Four a year: the spring that swings a wing's root open on a working exhibit. One design must serve both wings.

It works through 90°. It should give at least 3.3 N m with the wing open, and no more than 8.5 N m when stowed, as someone folds it by hand.

Datum is the hinge axis. The spring sits on a 23 mm plastic sleeve, between a cheek and a flange 58 mm apart. It pushes on two 8 mm steel pins parallel to the axis. One is fixed, 21 mm above the axis and 36 mm to one side, near the cheek. The other moves with the wing, near the flange. It lies 21 mm above the axis and 48 mm to the opposite side, measured square to and along the wing. The open wing droops 2.5°, which puts this pin 18.9 mm above the axis and 48.9 mm to the side. A damper limits the speed. Dry indoor air, and a few dozen cycles a year.

I choose a torsion spring of 4 mm wire on a 30 mm mean diameter, with 11 turns when the wing is open. Its rate is 206,000 × 4⁴ / (64 × 30 × 11) = 2.5 N m per radian. An 85° preload gives 3.7 N m open, and another 90° gives 7.6 stowed.

The program draws the spring in its free shape, to which it is made: 10.77 turns on a 30.7 mm mean diameter, with the leg near the flange turned 85° upward from where it sits with the wing open. Made to the shape it has on the open wing, it would give nothing there, against the 3.3 N m needed, and only 3.9 N m stowed. As it is fitted, a lever brings that leg down and under its pin, against 3.7 N m.

Stowing winds the coil tighter. Its inside shrinks from 26 to a little over 25 mm and still clears the sleeve. The coil is 56 mm long over the wire, which leaves 1 mm at each end, and its turns stand slightly apart so that they don't rub.

Straight tangent legs of 54 mm reach past both pins. The coil is left-handed, so folding closes it.

Stowed, the wire sees about 1,350 MPa with its curvature counted. That calls for high-tensile spring wire and suits only rare cycles. After winding it is stress relieved and left bare, as the air is dry.

The part in build123d (millimetres):

```python
"""Root spring, drawn in its free shape. With the wing open, its pin holds the leg near the flange 85 degrees lower.

Z is the hinge's axis and runs from the cheek to the flange, and X points up.
z = 0 is the middle of the wire at the coil's first end, 3 mm from the cheek.
"""

from math import cos, radians, sin
from build123d import *

DROOP = 2.5
WING_POSE = {"left": 0, "right": 76}
ROOT_WIRE = 4
ROOT_COIL_R = 15
ROOT_TURNS = 11
ROOT_COIL_L = 52
ROOT_LEG = 54
ROOT_PRELOAD = 85  # degrees, with the wing open
Y = Vector(0, 1, 0)
UP = (Align.CENTER, Align.CENTER, Align.MIN)


def polar(r, angle):
    return r * cos(radians(angle)), r * sin(radians(angle))


def rod(start, way, d, length, mode=Mode.ADD):
    with Locations(Plane(start, z_dir=way)):
        Cylinder(d / 2, length, align=UP, mode=mode)


def root_turns(side):
    return ROOT_TURNS + (DROOP + WING_POSE[side]) / 360


wire = ROOT_WIRE
fitted_turns = root_turns("left")  # with the wing open, on ROOT_COIL_R
turns = fitted_turns - ROOT_PRELOAD / 360
radius = ROOT_COIL_R * fitted_turns / turns  # the same length of wire
length = ROOT_COIL_L
leg = ROOT_LEG
hand = -1

with BuildPart() as spring:
    with BuildLine(mode=Mode.PRIVATE):
        coil = Helix(length / turns, length, radius, lefthand=hand < 0).edge()
    with BuildSketch(Plane(coil @ 0, z_dir=coil % 0)):
        Circle(wire / 2)
    count = round(2 * turns)
    sweep(path=Wire([coil.trim(k / count, (k + 1) / count) for k in range(count)]), is_frenet=True)
    out = Vector(*polar(1, hand * (360 * turns + 90)))
    for start, way in ((coil @ 0, -Y * hand), (coil @ 1, out)):
        rod(start - way * 0.2, way, wire - 0.1, leg + 0.2)

result = spring.part
```
